Two identical packs slide forward side by side under a drone. This is the pack's housing. The datum lies on the centre line of its top face, 92 mm ahead of the back, with y forward and z up.

- It holds cells 54 wide, 92 long and 72 mm high, with 3 mm foam above and below.
- A bonded cap closes the front, from y = 14 to 20.
- It hangs in a T-slot: neck 16.6 wide, head 22.6 wide from z = 2.8 to 5.7. The roof is at z = 0.4. The slot's lips begin at y = -76, 0.8 mm thick, and rise to the head's underside at y = -58; from there forward they are full.
- A guide lies below at z = -81.5, from y = -89.5 forward. At its back it reaches under the pack's inner side, to 13 mm from the centre. A web leaves 30.9 mm beside the centre.
- A latch bolt rises to z = -78.7, with its upright face at y = -75. It meets one pack on its left and the other on its right.
- The full pack weighs 0.885 kg and lands at 14 g.
- A gloved hand pulls it out backward.
- It must resist fire. 300 a year.

At 300 a year a mould pays, and flame-retardant PC-ABS suits a box round lithium cells.

The mould parts down the middle, so the outside narrows by 0.6° toward both flanks. The inside is formed by a core that draws out of the front. It needs draft too, so the side walls begin at 1.4 mm at the mouth and thicken toward the back, less 0.4 mm in their sunk panels.

A T-rail on top carries the pack: neck 16 mm, head 22 mm, 96 mm long, of which the front 72 mm lie on the slot's full lips. A landing puts 0.885 × 14 × 9.81 = 122 N on it, which is little over that length. The rail is hollowed from above, which leaves neck walls of about 1.6 mm, so that it doesn't sink as it cools. The mould needs a slide from above for this hollow, since its halves part sideways. Its front corners are tapered to find the slot.

The latch notch runs across the full width, so one case serves both sides. Inside, the floor steps up over it.

A lip 53 mm wide hangs 3.5 mm below the back, behind the guide, for the fingers. The guide covers its inner end, which leaves 39.5 mm to grip.

The part in CadQuery (millimetres):

```python
"""Battery case. The mould parts down its middle."""

import math

import cadquery as cq

PACK_W = 61
PACK_H = 81
PACK_BACK = -92
PACK_FRONT = 20
PACK_CAP = 6
PACK_MOUTH, PACK_WALL, END_WALL, PANEL_DEPTH = PACK_FRONT - PACK_CAP, 1.4, 2, 0.4
CELL_BACK = PACK_BACK + END_WALL
CELL_Z = -76.5
RAIL_NECK, RAIL_HEAD, RAIL_LIP, RAIL_TOP, RAIL_BACK = 16, 22, 2.8, 5.2, -82
GRIP_T = 2.2
GRIP_DROP = 3.5
LATCH_Y = -77
LATCH_BITE = 2.3
DRAFT = 0.6


def rounded_rect(width, height, radius):
    return cq.Sketch().rect(width, height).vertices().fillet(radius)


def case_room():
    """What the mould's core leaves free; its floor steps over the latch's notch"""
    room = (
        cq.Workplane("XZ", origin=(0, PACK_MOUTH, -PACK_H / 2))
        .placeSketch(rounded_rect(PACK_W - 2 * PACK_WALL, PACK_H - 2 * PACK_WALL, 2))
        .extrude(PACK_MOUTH - CELL_BACK, taper=DRAFT)
    )
    step = (
        cq.Workplane("YZ")
        .polyline([(CELL_BACK, CELL_Z), (LATCH_Y + 4, CELL_Z - 0.3), (LATCH_Y + 5, -PACK_H), (CELL_BACK, -PACK_H)])
        .close()
        .extrude(PACK_W, both=True)
    )
    return room.cut(step)


def rail_plan(width, lead_in, z):
    right = [(width / 2, RAIL_BACK), (width / 2, PACK_MOUTH - 5), (width / 2 - lead_in, PACK_MOUTH)]
    points = [(0, RAIL_BACK - 1)] + right + [(-x, y) for x, y in reversed(right)]
    return cq.Workplane("XY", origin=(0, 0, z)).polyline(points).close()


def rail_groove():
    return (
        cq.Workplane("YX", origin=(0, (RAIL_BACK + PACK_MOUTH) / 2, RAIL_TOP))
        .placeSketch(rounded_rect(PACK_MOUTH - RAIL_BACK - 3.2, RAIL_NECK - 3.2, 1.5))
        .extrude(RAIL_TOP, taper=2)
    )


def side_view(y0, y1, z0, z1, x=0, grow=0):
    return (
        cq.Workplane("YZ", origin=(x, (y0 + y1) / 2, (z0 + z1) / 2))
        .rect(y1 - y0 + 2 * grow, z1 - z0 + 2 * grow)
    )


def both_halves(half):
    return half.union(half.mirror("YZ"))


case = both_halves(side_view(PACK_BACK, PACK_FRONT, -PACK_H, 0).extrude(PACK_W / 2, taper=DRAFT))
case = case.faces("<X or >X").edges().fillet(3)
case = case.cut(
    cq.Workplane("XY")
    .box(2 * PACK_W, PACK_CAP, PACK_H, centered=(True, False, False))
    .translate((0, PACK_MOUTH, -PACK_H))
)

# notch for the latch, widening towards the flanks
notch_reach = PACK_W / 2 + 1
notch = side_view(
    PACK_BACK - 1, LATCH_Y + 2.1, -PACK_H - 1, -PACK_H + LATCH_BITE + 0.4,
    x=-notch_reach, grow=notch_reach * math.tan(math.radians(DRAFT)),
).extrude(notch_reach, taper=DRAFT)
case = case.cut(both_halves(notch))

# finger lip; also stops a reversed pack at the guide
grip = side_view(PACK_BACK, PACK_BACK + GRIP_T, -PACK_H - GRIP_DROP, CELL_Z - 1).extrude(PACK_W / 2 - 4, taper=DRAFT)
case = case.union(both_halves(grip))

# T-rail
case = case.union(rail_plan(RAIL_NECK, 0.5, -1).extrude(RAIL_LIP + 1))
case = case.union(rail_plan(RAIL_HEAD, 2, RAIL_LIP).extrude(RAIL_TOP - RAIL_LIP))
case = case.cut(rail_groove())
case = case.cut(case_room())

for side in (1, -1):  # sunk flank panels with a slanting rib between them
    for panel in ([(-84, -8), (-22, -8), (-66, -73), (-84, -73)], [(-12, -8), (8, -8), (8, -73), (-56, -73)]):
        case = case.cut(
            cq.Workplane("YZ", origin=(side * PACK_W / 2, 0, 0))
            .placeSketch(cq.Sketch().polygon(panel + panel[:1]).vertices().fillet(3))
            .extrude(PANEL_DEPTH, both=True)
        )

result = case
```
